Datum: aft face of a boat's fore bulkhead, on the centreline; sizes run aft and to starboard (+).
- Carries about 1.5 kg of electronics, well above the bilge, at up to five times its weight. It lifts out through a hatch.
- The aft bulkhead is 322 mm away; both are glued in, so this varies by a millimetre or two.
- Supports: M4 threads at 8 and 314, each ±35.
- M4 fixings needed: control box 40 and 144, each ±96; contactor 204 ±27, +70; fuse block 246 ±54, -44; radio 278 ±32, +78; diode 202 ±22, +27.
- A sounder 78 mm across lifts out at 67, 0.
- Supply leads pass at 253, +40, in a grommet for a 25 mm hole.
- Motor leads, 9 mm thick, run 115 mm off the centreline.
- The radio sheds its heat here.
- 150 a year.

The radio needs a metal seat and the span needs stiffness at low weight, so I laser-cut 2 mm 5052 aluminium and bend up a 12 mm flange along each side.

At five times its weight the equipment presses with about 75 N. Taken at mid-span over 306 mm, that gives 34 MPa and 0.4 mm of sag. The same sheet without flanges would sag about 4.5 mm.

The shelf is 317 mm long and 216 mm wide. Its ends narrow. The width keeps it clear of the motor leads, and the length keeps it clear of the bulkheads: held by its aft holes, the shelf ends 3 mm from the fore bulkhead, and with the bulkheads 2 mm closer it still has 1 mm. A shelf of 319 mm would then be 1 mm too long.

At the aft supports the holes are round. At the front they are slots 9.25 mm long, which take up the variation between the glued bulkheads. They run out through the front edge, since closed slots 8.5 mm long would leave only 0.75 mm of metal ahead of them.

Twelve 5.4 mm holes take clinch nuts, so every unit is screwed down from above. A 90 mm window lets the sounder out with 6 mm to spare all round, once the control box above it is off.

The model, in CadQuery:

```python
"""Shelf. x runs aft and y to starboard, with the brief's datum at x = 460; the sheet's underside lies on z = 0."""

import math

import cadquery as cq

SIDES = (-1, 1)  # port, starboard
CLEAR = {3: 3.4, 4: 4.5, 5: 5.5}  # clearance holes for metric screws
MAST_X = 527
BULKHEAD_T = 4
FORE_X = 456
AFT_X = 782
SHEET_T, SHEET_R = 2, 2
CLEAT_W = 20
CLEAT_SCREW = 35
CLEAT_OUT = (CLEAT_W - BULKHEAD_T) / 2  # from the bulkhead's face to the screws
CLEAT_X = (FORE_X + BULKHEAD_T + CLEAT_OUT, AFT_X - CLEAT_OUT)
SHELF_HALF = 106
SHELF_SIDE = 12
SHELF_FLANGE = (488, 760)
SHELF_SLOT = 8.5
SHELF_WINDOW = 90
SHELF_PLAN = [(463, 44), (480, 101), (764, 101), (780, 90)]  # clears the fore bulkhead even when that is glued 2 mm closer
CLINCH_HOLE = 5.4
BOX_X = 552
LUGS = [(x, y) for x in (-52, 52) for y in (-96, 96)]
CONTACTOR_AT, FUSE_AT, RADIO_AT, DIODE_AT = (664, 70, 54), (706, -44, 108), (738, 78, 64), (662, 27, 44)  # x, y on the shelf, and the distance between each part's two screws
RISER_AT = (713, 40)  # where the controllers' supply leads pass the shelf
RUBBER_GROMMET_HOLE = 25  # hole in the panel
SHELF_PARTS = [CONTACTOR_AT, FUSE_AT, RADIO_AT, DIODE_AT]
POWER_SCREWS = [(x + end * span / 2, y) for x, y, span in SHELF_PARTS for end in SIDES]
CLINCH_NUTS = [(BOX_X + x, y) for x, y in LUGS] + POWER_SCREWS


def flange(plane, reach, width, height):
    """A flange bent up from a sheet on z = 0, with its inner face at reach along the plane's x."""
    x, y = reach - SHEET_R, SHEET_T + SHEET_R  # centre of the bend
    inner, outer = SHEET_R * math.sqrt(0.5), (SHEET_R + SHEET_T) * math.sqrt(0.5)
    return (
        cq.Workplane(plane)
        .moveTo(x, 0)
        .threePointArc((x + outer, y - outer), (reach + SHEET_T, y))
        .lineTo(reach + SHEET_T, height)
        .lineTo(reach, height)
        .lineTo(reach, y)
        .threePointArc((x + inner, y - inner), (x, SHEET_T))
        .close()
        .extrude(width / 2, both=True)
    )


SHELF_FLANGE_X, SHELF_FLANGE_L = sum(SHELF_FLANGE) / 2, SHELF_FLANGE[1] - SHELF_FLANGE[0]


def shelf_floor():
    """The shelf's floor out to where its two flanges start."""
    middle = (
        cq.Workplane("XY")
        .center(SHELF_FLANGE_X, 0)
        .rect(SHELF_FLANGE_L, 2 * (SHELF_HALF - SHEET_R))
        .extrude(SHEET_T)
    )
    floor = (
        cq.Workplane("XY")
        .polyline([(x, -y) for x, y in SHELF_PLAN] + SHELF_PLAN[::-1])
        .close()
        .extrude(SHEET_T)
        .edges("|Z")
        .fillet(5)
        .union(middle)
    )
    # slots take up the distance between the glued bulkheads
    slots = (
        cq.Workplane("XY")
        .pushPoints([(CLEAT_X[0] - SHELF_SLOT / 2, side * CLEAT_SCREW) for side in SIDES])
        .slot2D(2 * SHELF_SLOT, CLEAR[4])  # out through the front edge
        .extrude(SHEET_T)
    )
    floor = floor.cut(slots)
    for spots, d in (
        ([(CLEAT_X[1], side * CLEAT_SCREW) for side in SIDES], CLEAR[4]),
        (CLINCH_NUTS, CLINCH_HOLE),
        ([RISER_AT], RUBBER_GROMMET_HOLE),
        ([(MAST_X, 0)], SHELF_WINDOW),
    ):
        floor = floor.cut(cq.Workplane("XY").pushPoints(spots).circle(d / 2).extrude(SHEET_T))
    return floor


shelf = shelf_floor()
for side in SIDES:
    plane = cq.Plane((SHELF_FLANGE_X, 0, 0), (0, side, 0), (side, 0, 0))
    shelf = shelf.union(flange(plane, SHELF_HALF, SHELF_FLANGE_L, SHELF_SIDE))

result = shelf
```
